- Holds the three lenses of a 40x objective, and retreats up to 2.5 mm if it meets a slide. 30,000 a year.
- Distances in mm below the turret's shoulder. The objective's own shoulder lies 0.4 lower, under a shim.
- Barrel: bore 14.00, ending on a ledge at 29 with a 12.5 opening, which runs on down to 32. Upper stop at 0.5.
- Return spring: 12 inside, 13 outside, from the stop down to 17; 0.5 to 0.7 N.
- Rear lens: 7 across, lower face at 27.3, R44.
- Middle lens: 5.6 across, 3.2 thick, flat lower face at 31.88. It is shifted sideways by up to 0.1 during a star test, with the others in place, and then cemented.
- Front lens: 4 across, flat lower face at 35.25, R2.15 dome upward, 2.1 thick.
- Cover glass at 35.83 when in focus. The glass must not be what strikes it.

Lens seats and sliding fit must share one axis, so the cell is turned, in brass, and chromed for wear.

A 13.94 mm land, 12 mm long, slides in the barrel. With 0.06 mm of play it can tilt by only 0.3°. Its lower edge rests on the ledge; its upper edge, at 17, carries the spring. An 11.4 mm neck inside the spring ends at 3, which leaves the 2.5 mm of travel below the stop.

Rear and middle lens go in from above onto steps. The front lens goes in from below and centres its dome on the edge of a 3.5 mm hole. The middle lens has 0.2 mm of play in its bore, and three 1 mm cross holes at 30.9 let probes push it during the star test. The barrel covers these holes, so the test is done in an open holder, before the cell goes into its barrel.

The nose tapers to 6 mm and ends at 35.3, so metal stands 0.05 mm beyond the front lens and meets the slide first.

CAD program (FreeCAD, mm):

```python
"""Lens cell."""

from math import sqrt
import FreeCAD as App
import Part
from FreeCAD import Vector

RUNNING_PLAY = 0.06  # between a turned shaft and its bore, taken off the shaft
LENSES = {"40x front lens": (4, -35.25, 0, 2.1, "N-SK16", -2.15),
          "40x middle lens": (5.6, -31.88, 0, 0.8, "SF4", 4.81, 2.4, "N-BK7", -5.13),
          "40x rear lens": (7, -27.3, 44, 1, "SF4", 19.3, 2.3, "N-BK7", -10.7)}
CELL_BORE = 14  # the 40x's sprung cell slides in it


def lens_face(name, upper, d):
    """Height of a lens's lower (0) or upper (1) face at a diameter."""
    _, z, *layers = LENSES[name]
    r = layers[-upper]
    return z + upper * sum(layers[1::3]) + (r and r * (1 - sqrt(1 - (d / 2 / r) ** 2)))


def lens_seat(name, opening, play=0.05, upper=0):
    """The step that a lens rests on, with play around the lens.

    The rear lens is centred on a spindle, the middle one by the star test and the front one by its dome. All are cemented.
    """
    z = round(lens_face(name, upper, opening), 2)
    return [(LENSES[name][0] + play, z), (opening, z)][::-1 if upper else 1]


def bore(top, steps, bottom):
    return [(steps[0][0], top), *steps, (steps[-1][0], bottom)]


CELL_TRAVEL, CELL_SEAT = 2.5, -17
CELL_TOP, CELL_TIP = -0.5 - CELL_TRAVEL, -35.3
CELL_CHAMFER = 0.3
CELL_STEPS = lens_seat("40x rear lens", 5.8) + lens_seat("40x middle lens", 3.5, 0.2) + lens_seat("40x front lens", 3.5, upper=1)

# Turned profile, as (diameter, z)
outside = [
    (11.4 - 2 * CELL_CHAMFER, CELL_TOP),
    (11.4, CELL_TOP - CELL_CHAMFER),
    (11.4, CELL_SEAT),
    (CELL_BORE - RUNNING_PLAY, CELL_SEAT),
    (CELL_BORE - RUNNING_PLAY, -29),
    (12.4, -29),
    (12.4, -34),
    (6, CELL_TIP),
]
inside = bore(CELL_TOP, CELL_STEPS, CELL_TIP)

points = [Vector(d / 2, 0, z) for d, z in outside + inside[::-1]]
profile = Part.Face(Part.makePolygon(points + points[:1]))
cell = profile.revolve(Vector(0, 0, 0), Vector(0, 0, 1), 360)

# Three radial holes into the bore
hole = Part.makeCylinder(1 / 2, 4.6, Vector(7, 0, -30.9), Vector(-1, 0, 0))
for a in (0, 120, 240):
    cell = cell.cut(hole.rotated(Vector(0, 0, 0), Vector(0, 0, 1), a))

result = cell
Part.show(result)
```
